- Job: carries the four glands through which a battery cabinet's site cables enter from the concrete pad. Fitters lift it out, glands and all, to tighten them.
- Datum: centre of the floor opening, which is 170 x 46 mm; x to the right, y to the rear.
- Floor: tapped M5 collars at x ±60, y ±35. The plate comes to rest on them, with a foam seal round the opening.
- Terminals, in front: mains at x -66, solar at -22, output at 22, earth at 66.
- Glands: M25 for the first three, M20 for earth. Thread 8 mm long, locknut 5 mm high; M25 hexagons are 35 mm over corners.
- Load: the push and pull of stiff cables by hand.
- Damp air and dust from below; IP54.
- Room: x -177 to 127; terminals stand in front from y -56.
- 300 a year.

The plate has to cover a 170 x 46 mm opening, seal on foam and come out with its glands attached. A flat 2 mm galvanised sheet does this, cut by laser with no bends.

Its size, 220 x 90 mm, laps the floor by 25 mm at the ends and 22 mm along the sides. That gives the foam a broad seat and leaves room for the screws outside the opening.

The glands stand in one row, each behind its own terminals, so the cores don't cross. Their 44 mm pitch leaves 9 mm between the corners of neighbouring M25 nuts. The row also fits the opening: the outermost M25 corner lies 83 mm from the centre, and the edge 85 mm.

Thickness is limited by the gland's thread. Of its 8 mm, the plate takes 2 and the nut 5, and 1 mm stands out; a 4 mm plate would leave the nut short of thread.

Gland holes are 25.3 and 20.3 mm, and the M5 screws have 5.5 mm holes.

The part in OpenSCAD (millimetres):

```openscad
// Gland plate.

$fn = 96;

SHEET = 2;
ENTRY_PLATE = [220, 90];
ENTRY_SCREWS = [for (x = [-60, 60], y = [-35, 35]) [x, y]];
ENTRY_GLANDS = [for (x = [-66, -22, 22, 66]) [x, 0]];
SITE_GLANDS = [25, 25, 25, 20];  // mains, solar, output, earth
eps = 0.01;

module holes(centres, d, t) {
    for (c = centres)
        translate([c[0], c[1], -eps])
            cylinder(d = d, h = t + 2 * eps);
}

module slab(size, t, r) {
    linear_extrude(t)
        offset(r = r)
            square([size[0] - 2 * r, size[1] - 2 * r], center = true);
}

difference() {
    slab(ENTRY_PLATE, SHEET, 5);
    holes(ENTRY_SCREWS, 5.5, SHEET);
    for (i = [0 : len(SITE_GLANDS) - 1])
        holes([ENTRY_GLANDS[i]], SITE_GLANDS[i] + 0.3, SHEET);  // gland holes M25 and M20
}
```
